- Closes the gap between a heat exchanger core and the cabinet's left liner, so that room air above and fresh air below stay apart.
- Datum: liner face, and the height of the core's middle.
- Core: a vertical nose 20 mm high, centred at height 0, 18 mm from the liner. The core slides in from the front.
- A foam strip, 15 wide and 6 mm thick, sits between ledge and nose, squeezed to 4 mm; it pushes with about 50 N in all.
- A filter frame, 18 mm thick, lies on the core's upper 45-degree slope. Its foot runs from 18 out, 10 up to 5 out, 23 up, and needs a rest.
- Bay: 288 mm deep. Liner holes, 3.2 mm: height -21, at 44 and 244 mm from the front.
- Moist air; 3,000 a year.

One folded strip can both carry the seal and hold up the filter. It is 1 mm galvanised steel, laser cut and bent, 287 mm long for the 288 mm bay.

From the liner, a 15 mm flange takes two rivets. The sheet then turns out to a vertical face 14 mm from the liner, which leaves the 4 mm that the foam needs before the nose. That face runs from 13 below to 14 above the core's middle, so the 15 mm strip lies wholly on it.

The top folds back toward the liner at 45 degrees. This slope is square to the filter frame and lies in line with its foot, which rests on it over more than 11 mm.

The foam's 50 N acts 21 mm above the rivets. Over the sheet's width, less the two holes, that is 50 × 21 / 46.8 = 22 MPa, so 1 mm is ample.

The model, in FreeCAD:

```python
"""Ledge. x runs out from the liner's face, y up from the core's middle, z forward from the ledge's rear end."""

from math import radians, sqrt, tan

import FreeCAD as App
import Part
from FreeCAD import Vector

T, R = 1, 1  # thickness and inside bend radius
RIVET_HOLE = 3.2
FACE = 25  # front of the side panels
FOAM = 18
LEFT, FRONT = FOAM + 2 * T, FACE + T  # the left liner's inner face, and its front
SEAL_GAP = 4
CORE_X, CORE_WIDE, CORE_TIP = 271, 466, 20
BAY = 288
CORE_END = FRONT + BAY  # the face of the backing plate
CORE_LEFT = CORE_X - CORE_WIDE / 2

out, top = CORE_LEFT - SEAL_GAP - LEFT, CORE_TIP / 2 + SEAL_GAP
outer = R + T  # outside bend radius
bend = tan(radians(45 / 2))  # setback of the slope's bend, per unit of radius
diag = 1 / sqrt(2)


def round_corners(shape, radius, corners):
    """Fillet the edges that run along z through the given corners of the profile."""
    middles = [Vector(x, y, (BAY - T) / 2) for x, y in corners]
    edges = [
        e
        for e in shape.Edges
        if any((e.CenterOfMass - m).Length < 1e-4 for m in middles)
    ]
    return shape.makeFillet(radius, edges)


# its slope takes the foot of the extract filter
inside = [(T, -13), (out - T, -13 + T), (out - T, top - T * bend)]
outside = [(0, -13 + T), (out, -13), (out, top)]
profile = [
    (T, -28),
    inside[0],
    outside[1],
    outside[2],
    (1, top + out - 1),
    (1 - T * diag, top + out - 1 - T * diag),
    inside[2],
    inside[1],
    outside[0],
    (0, -28),
    (T, -28),
]
wire = Part.makePolygon([Vector(x, y, 0) for x, y in profile])
ledge = Part.Face(wire).extrude(Vector(0, 0, BAY - T))
ledge = round_corners(ledge, R, inside)
ledge = round_corners(ledge, outer, outside)

rivet_holes = [
    Part.makeCylinder(
        RIVET_HOLE / 2, 3 * T, Vector(-T, -21, CORE_END - T - y), Vector(1, 0, 0)
    )
    for y in (70, 270)
]

result = ledge.cut(rivet_holes)
Part.show(result)
```
